- One of two blades on a drone's rotor that turns clockwise, seen from above.
- The rotor must lift 1.0 N at about 8,000 rpm and 2.3 N at 12,000 rpm.
- Datum: the rotor's axis, and the motor's top face as z = 0. The motor is 17 mm across; further out, the blade may hang below that face.
- The blade swings freely for folding on a shoulder screw 4.8 mm from the axis. The shoulder is 2.8 mm across and 3.15 mm long; the head is 3.9 mm across and 0.9 mm high.
- The next rotor's axis is 167 mm away, and its blades are as long.
- Customers will hit things with it and change it on site.
- Outdoors, -10 to 40 °C.
- 8,000 a year, plus spares.

Broken blades are a running cost, so each is one cheap moulding in glass-filled nylon. It is gated at its eye, so that the fibres run out along the blade.

The tip is at 73.6 mm radius, which leaves 20 mm to the next rotor. The chord grows to about 18.5 mm at mid-span. Pitch falls from 25 degrees inboard to 12 at the tip, because the tip moves faster. Thickness drops from 2.6 mm beside the eye to 1.35 at 16 mm radius and 0.85 at the tip, and edges stay 0.8 mm thick, measured upright (about 0.7 mm square to the blade where it is steepest), so that the mould fills.

The eye is 6.4 mm across and 4 mm high, with a 3 mm hole. The screw's head sits in a 1 mm recess, which leaves 0.15 mm of end play for free folding.

At 12,000 rpm a blade of about 1.4 g pulls with 0.0014 x 1257² x 0.034 = 75 N. A neck 1.7 mm thick beside the eye would have about 8.4 mm², so that is 9 MPa. Lift would bend it by roughly 30 MPa more, which the material would bear in a smooth neck. But the blade meets its eye in sharp corners, which would about double the 39 MPa to some 80 MPa. Damp nylon on a hot day has little left above that for knocks, and a blade that breaks off at speed can hurt someone.

So the neck swells to 2.6 mm at the eye. Its area is then about 12.2 mm², and the pull makes 6 MPa. Its section modulus grows from about 1.7 to 3.8 mm³, so lift adds 30 x 1.7 / 3.8 = 13 MPa. Doubled in the corners, these 19 MPa come to about 40 MPa, half of what the thinner neck would bear. The swelling stays below the eye's upper face, and the gate beside it keeps it packed.

The model, in build123d:

```python
"""CW blade. From its pivot along x; it turns clockwise seen from above."""

import math
from build123d import *

DRAFT = 0.6
PIVOT_R = 4.8
BLADE_EYE = (6.4, 4)
# Blade sections, the thickness last; the first three swell toward the eye, to relieve the corners there
BLADE = [(5.5, -2.1, 2.1, 4, 2.2, 3.1), (9, -3.9, 3, 9, 2.3, 2.4), (12, -6, 3.5, 14, 2.6, 1.75), (16, -8.6, 4, 22, 3.1, 1.35), (21, -10, 5, 25, 3.5, 1.3),
         (28, -10.1, 6.4, 25, 3.9, 1.25), (37, -9.7, 7.4, 23, 4.1, 1.2), (48, -8.4, 7.3, 20, 4, 1.15), (58, -6.3, 5.8, 17, 3.5, 1.05), (67, -3.7, 3.4, 14, 2.8, 0.95),
         (73.6, -1.2, 1, 12, 2.2, 0.85)]
BLADE_LAND = 0.8  # edges thick enough to fill
CUT = Mode.SUBTRACT


def slope(rise, angle=DRAFT):
    return rise * math.tan(math.radians(angle))


def discs(d, *centres):
    with BuildSketch() as sketch:
        with Locations(*(centres or [(0, 0)])):
            Circle(d / 2)
    return sketch.sketch


def pad(sketch, start, end, draft=0, on=Plane.XY, mode=Mode.ADD):
    """Extrudes a sketch between two heights of a plane; it narrows by the draft toward the end."""
    solids = []
    for face in sketch.faces():
        way = Vector(0, 0, abs(end - start))
        solid = Solid.extrude_taper(face, way, draft) if draft else Solid.extrude(face, way)
        solids.append(on.location * Pos(0, 0, start) * (solid if end > start else solid.mirror(Plane.XY)))
    add(solids, mode=mode)


def pocket(sketch, start, end, draft=0, on=Plane.XY):
    pad(sketch, start, end, draft, on, CUT)


def blade_line(row, share, side=0):
    """A point of a blade section, from its trailing edge (share 0) to its leading edge (1); side 1 is the upper face, -1 the lower."""
    r, trail, lead, pitch, height, thick = row
    y, belly = trail + (lead - trail) * share, 4 * share * (1 - share)
    return Vector(r - PIVOT_R, -y, height + slope(y, pitch) + 0.035 * (lead - trail) * belly + side * (BLADE_LAND + (thick - BLADE_LAND) * belly) / 2)


sections = []
for row in BLADE:
    upper, lower = ([blade_line(row, k / 4, side) for k in range(5)] for side in (1, -1))
    sections.append(Face(Wire([Edge.make_spline(upper), Edge.make_line(upper[-1], lower[-1]), Edge.make_spline(lower[::-1]), Edge.make_line(lower[0], upper[0])])))
with BuildPart() as part:
    loft(sections)
    pad(discs(BLADE_EYE[0]), 0, BLADE_EYE[1])
    pocket(discs(3), 0, BLADE_EYE[1])
    pocket(discs(4.2), BLADE_EYE[1] - 1, BLADE_EYE[1])

result = part.part
```
